Each drive wheel of a small robot carrier swings on a sprung arm. This part hangs the arm's pivot under a steel beam, on either side of the carrier.

Datum: a point on the beam's underside, 70 mm above the floor; x across the carrier, y along it.
1. The beam has M6 threads, 14 mm deep, at y = ±13.
2. Two 6 mm dowels stand 8 mm out of the beam at x = ±6.5.
3. The pivot is a shoulder screw along x, 44 mm below the beam. Its M10 thread is 16 mm long, and its shoulder bears on a face at x = 12.5, or at −12.5 on the other side.
4. The wheel pushes up with as much as 350 N, 37 mm outboard of that face. Driving and braking add 210 N along y.
5. Stay at least 10 mm above the floor.
6. Quantity: 100 a year.

A plain block is enough here, sawn from flat S235 bar and then drilled. It measures 25 × 40 × 57 mm. That leaves 13 mm of steel below the pivot axis and 13 mm to the floor.

The wheel's offset tries to peel the block off sideways with at most 350 N × 37 mm = 13 N m. Across half the 25 mm width this is about 1040 N, shared by two M6 screws. They pass up through the block from counterbores 7 mm deep, so their heads do not hang below it. At y = ±13 their holes clear the pivot thread by 4.7 mm.

The dowel holes are 6.02 mm wide and 9 mm deep, so the block slides onto its pins and still sits flat. The M10 thread runs through the full 25 mm. With everything else symmetrical, the same block fits left and right.

CAD program (FreeCAD, mm):

```python
"""Pivot block."""

import FreeCAD as App
import Part
from FreeCAD import Vector

PRESS = 0.02
DOWEL_DEPTH = 9
CASTOR_H = 70
FRAME_PIN = 6
PIVOT_Z = 26
PIVOT_BOSS = 26
BLOCK, BLOCK_BOLT, BLOCK_SUNK, BLOCK_PIN_X = (25, 40, CASTOR_H - PIVOT_Z + PIVOT_BOSS / 2), 13, 7, 6.5
CLEAR = {2.5: 2.9, 3: 3.4, 4: 4.5, 5: 5.5, 6: 6.6, 8: 9, 10: 11, 12: 13.5}
HEAD = {2.5: 4.5, 3: 5.5, 4: 7, 5: 8.5, 6: 10, 8: 13, 10: 16, 12: 18}


def both(x, y):
    return [Vector(-x, y, 0), Vector(x, y, 0)]


def dowel_holes(places, d, depth):
    """Reamed and blind, with the drill's point."""
    down = Vector(0, 0, -1)
    bore = Part.makeCylinder(d / 2, depth, Vector(0, 0, 0), down)
    point = Part.makeCone(d / 2, 0, 0.3 * d, Vector(0, 0, -depth), down)
    return put(bore.fuse(point), places)


def put(part, places):
    return [part.translated(place) for place in places]


block = Part.makeBox(*BLOCK, Vector(-BLOCK[0] / 2, -BLOCK[1] / 2, -BLOCK[2]))
for s in (-1, 1):
    foot = Vector(0, s * BLOCK_BOLT, -BLOCK[2])
    block = block.cut(Part.makeCylinder(CLEAR[6] / 2, BLOCK[2], foot))
    block = block.cut(Part.makeCylinder(HEAD[6] / 2 + 0.5, BLOCK_SUNK, foot))
for hole in dowel_holes(both(BLOCK_PIN_X, 0), FRAME_PIN + PRESS, DOWEL_DEPTH):
    block = block.cut(hole)
block = block.cut(Part.makeCylinder(5, 2 * BLOCK[0], Vector(-BLOCK[0], 0, PIVOT_Z - CASTOR_H), Vector(1, 0, 0)))

result = block
Part.show(result)
```
